Two of these blocks stand in the checker pocket of a backgammon case, one on each side of the dice well. Design the core; 1 mm leather will cover its top and the two faces across the pocket.

Lengths run from the middle of the pocket, heights from its lining.
- The pocket is 46 mm wide, and its end wall stands at 240 mm, 26.5 mm high.
- Fifteen checkers, 44 mm across and 10 mm thick, stand on edge between end wall and block. If they lean, their tops may hang over the end wall by no more than about 1.5 mm, or the lid lands on them.
- The well needs at least 65 mm of length for four 16 mm dice, a 25 mm cube and fingers.
- The shut lid has a block above, its face at 30 mm. No checker or die may slip through between.

The row pushes with up to 8 N. Make 600 a year.

How far the row can lean decides the width. Fifteen checkers take 150 mm. I put the covered face 87.5 mm from the middle, which leaves a pocket of 152.5 mm. With 2.5 mm of slack the row leans between 4 and 5° and hangs less than 1.5 mm over the end wall.

On the other side a 77 mm well gives the fingers more than the minimum. The covered block is therefore 49 mm wide, and its core 47 mm.

The core is 22 mm high, 23 mm with leather. That leaves 7 mm below the lid's block, too little for a 10 mm checker, and keeps the top below the end wall. Across the pocket it measures 45.2 mm, 0.8 mm less than the room, so it drops in without force.

It carries only 8 N, takes no screws and is hidden, so sawn MDF will do. The edges are rounded by 1 mm for the leather to fold over.

The model, in OpenSCAD:

```openscad
// Base block. X runs along the pocket, Y across it.
//
// The origin is the middle of the core's underside: on the lining, 63 mm from the middle of the pocket.

$fn = 96;

SKIN = 1;
FIT = 0.8;  // the core is so much shorter than the pocket is wide
POCKET = 46;
BLOCK_H = 23;
BASE_BLOCK = 49;
width = BASE_BLOCK;
length = POCKET;
height = BLOCK_H;

rotate([90, 0, 0])
    linear_extrude(height = length - FIT, center = true)
        offset(r = SKIN)
            offset(delta = -SKIN)
                translate([SKIN - width / 2, 0])
                    square([width - 2 * SKIN, height - SKIN]);
```
